Please draw the bumper for a slow indoor robot; we make one a year. Measure forward from the front pair of its mounting screws.

It fits between two upright cheeks whose inner faces are 300.8 mm apart. Each cheek has two M4 screws in a level row, at 0 and 25.4 mm behind. The cheeks end 12.7 mm ahead of the datum. The drive tyres, outside the cheeks, reach 14.5 mm ahead, and the bumper has to touch first. The robot's length limit leaves 80 mm ahead of the datum.

The laden robot can run into a table leg at full speed. That puts 250 N rearward on the bumper, anywhere along its front, and it has to spring back to shape without touching the cheeks.

A table leg is a narrow post, so the bumper works as a beam with a point load. A flat strip bent to a shallow U gives beam and mounting legs in one piece. It is laser-cut from 5052-H32 and bent at 4 mm inner radius, which is tight for this thickness.

With the ends held, the worst hit is a third of the way along: 4/27 × 250 N × 297 mm = 11.0 N·m. A section 25 mm high and 4 mm thick has 66.7 mm³, so the stress is 165 MPa against a yield of 193. It springs back, but the margin is thin. A 3 mm strip would reach 293 MPa and stay bent.

The front face stands 33.8 mm ahead of the screws, 19.3 mm ahead of the tyres. A hit in the middle bends the strip by about 4 mm, and its back starts 17 mm clear of the cheeks.

The model, in build123d:

```python
"""Bumper.

z is forward from the front face, which lies 33.8 ahead of the brief's datum; x is up.
The X constants count forward from the robot frame's rear end, where the datum is at 337.7.
"""

from build123d import *

RAIL = 25.4
HALF = RAIL / 2
M4_HOLE = 4.5
CROSS_L = 254
INNER_Y = CROSS_L / 2
OUTER_Y = INNER_Y + RAIL
COVER_X = 325
COVER_T = 2
BUMPER_H, BUMPER_T = 25, 4
BUMPER_BEND = 4
BUMPER_X0, BUMPER_X1 = 303, 371.5
BUMPER_Y = OUTER_Y - COVER_T
COVER_SCREWS_X = (COVER_X - HALF, COVER_X + HALF)
SHEET_CORNER = 2  # the free corners of the legs
Y = Vector(0, 1, 0)


def channel(width, height, thickness, radius):
    """The section of a bent U across y, with its back on z = 0 and its legs hanging down."""
    with BuildSketch(Plane.YZ) as section:
        with Locations((0, -height)):
            RectangleRounded(width, 2 * height, radius + thickness)
            RectangleRounded(width - 2 * thickness, 2 * (height - thickness), radius, mode=Mode.SUBTRACT)
            Rectangle(width, height, align=(Align.CENTER, Align.MAX), mode=Mode.SUBTRACT)
    return section.sketch


section = channel(2 * BUMPER_Y, BUMPER_X1 - BUMPER_X0, BUMPER_T, BUMPER_BEND)
with BuildPart() as bumper:
    extrude(section, amount=BUMPER_H / 2, both=True)
    fillet(bumper.edges().group_by(Axis.Z)[0].filter_by(Axis.Y), SHEET_CORNER)
    with Locations(*[Plane((0, 0, x - BUMPER_X1), z_dir=Y) for x in COVER_SCREWS_X]):
        Hole(M4_HOLE / 2)

result = bumper.part
```
